Each of a motor's twelve stator teeth needs an insulating end piece at the rear, 240,000 a year. It carries the coil's end turns and holds two terminal pins.

Let x run outward from the motor axis along the tooth, with z = 0 on the core's end face. The tooth is 4.2 mm wide, from x = 16.4 to 24.6. Beyond it lies the yoke, to 27.5. The stator bore is at 15.5, and the next tooth stands at 30°. The core's length is true only to one 0.35 mm sheet.

The coil has 45 turns of 0.6 mm wire, lies between x = 16.7 and 24.3, and is wound over a 0.2 mm liner. The pins are 0.8 mm square and 6.5 long, at x = 25.75, y = ±2.7. They are soldered to a circuit board whose near face rests at z = 7.

It works on 200 V and at up to 120 °C.

Flame-rated PBT-GF30 insulates, withstands 120 °C and stays stiff under winding tension. At 240,000 a year it is injection moulded, in a plain two-plate tool.

A former 4.3 mm wide and 2.3 mm high carries the wire over the tooth's end. Its upper edges are rounded at 0.8 mm, so that the wire isn't bent sharply. The underside starts 0.2 mm above the core, and so does that of the piece at the tooth's front end. Together that is 0.4 mm, which takes up the stack's length error of 0.35.

At the inner end, a cheek 0.9 mm thick and 4.6 high holds the turns back from the bore. At the outer end a post 8 mm wide stands over the yoke, where there is room for the pins. Their square holes are 0.06 mm undersize and 2.7 mm deep, so the pins stay put until they are soldered.

A small block on the post lifts the board 1.2 mm, which leaves space to wrap each wire's tail round its pin.

CAD program (build123d, mm):

```python
"""Bobbin. At the rear, with a post for the two pins, on which the connection board stands."""

import math
from build123d import *

SHEET, SHEETS = 0.35, 150
STACK = SHEET * SHEETS
SLOTS = 12
TOOTH_W = 4.2
TOOTH_FOOT = 16.4
YOKE_IN = 24.6
MOULD_PLAY, STACK_PLAY = 0.1, 0.2  # at each end of the tooth, and over its whole width; a stack is true to one sheet
FORMER_END, FORMER_R, CHEEK_T, CHEEK_H, BOBBIN_DRAFT = 2.3, 0.8, 0.9, 4.6, 0.6
LINER_T = 0.2
COIL_GAP = 0.05
POST_OUT, POST_W, POST_H, STANDOFF = 27, 8, 5.8, 1.2
PIN = 0.8
PIN_IN = 2.7
PIN_AT = (25.75, 2.7)
PIN_FIT = 0.06
UP = (Align.CENTER, Align.CENTER, Align.MIN)
DOWN = (Align.CENTER, Align.CENTER, Align.MAX)


def lean(depth, angle):
    return depth * math.tan(math.radians(angle))


def outline(corners, plane=Plane.XY):
    """A face through corners (x, y), or (x, y, radius) where they are rounded."""
    with BuildSketch() as sketch:
        Polygon(*[c[:2] for c in corners], align=None)
        for radius in sorted({c[2] for c in corners if len(c) > 2}):
            spots = [c[:2] for c in corners if c[2:] == (radius,)]
            fillet([v for v in sketch.vertices() if any(math.dist((v.X, v.Y), p) < 1e-5 for p in spots)], radius)
    face = sketch.sketch.face()
    return plane * (face if face.normal_at().Z > 0 else -face)


BOBBIN_PINS = [(PIN_AT[0], side * PIN_AT[1]) for side in (-1, 1)]
BOBBIN_IN, BOBBIN_OUT = TOOTH_FOOT + MOULD_PLAY, YOKE_IN - MOULD_PLAY
FORMER = (TOOTH_W + MOULD_PLAY, STACK + 2 * FORMER_END)


def slot_half(x):
    """Half the width that a tooth's insulated coil may take, x from the axis."""
    return lean(x, 180 / SLOTS) - COIL_GAP


def coil_half(x):
    return slot_half(x) - LINER_T


def cheek_and_former(reach):
    """What carries a coil's end turns; x runs outward from the motor's axis, and z = 0 is the core's face."""
    half, start = FORMER[0] / 2, BOBBIN_IN - CHEEK_T / 2
    former = outline([(-half, STACK_PLAY), (half, STACK_PLAY), (half, FORMER_END, FORMER_R), (-half, FORMER_END, FORMER_R)], Plane.YZ.offset(start))
    with BuildPart() as end:
        with BuildSketch(Plane.XY.offset(STACK_PLAY)):
            with Locations((BOBBIN_IN, 0)):
                Rectangle(CHEEK_T, 2 * coil_half(BOBBIN_IN - CHEEK_T), align=(Align.MAX, Align.CENTER))
        extrude(amount=CHEEK_H - STACK_PLAY, taper=BOBBIN_DRAFT)
        extrude(former, reach - start)
    return end.part


with BuildPart() as bobbin:
    add(cheek_and_former(PIN_AT[0]))
    with BuildSketch(Plane.XY.offset(STACK_PLAY)):
        with Locations((BOBBIN_OUT, 0)):
            Rectangle(POST_OUT - BOBBIN_OUT, POST_W, align=(Align.MIN, Align.CENTER))
    extrude(amount=POST_H - STACK_PLAY, taper=BOBBIN_DRAFT)
    with Locations((PIN_AT[0], 0, POST_H)):
        Box(2 * PIN, 2 * PIN, STANDOFF, align=UP)
    with Locations(*[(x, y, POST_H) for x, y in BOBBIN_PINS]):
        Box(PIN - PIN_FIT, PIN - PIN_FIT, PIN_IN, align=DOWN, mode=Mode.SUBTRACT)

result = bobbin.part
```
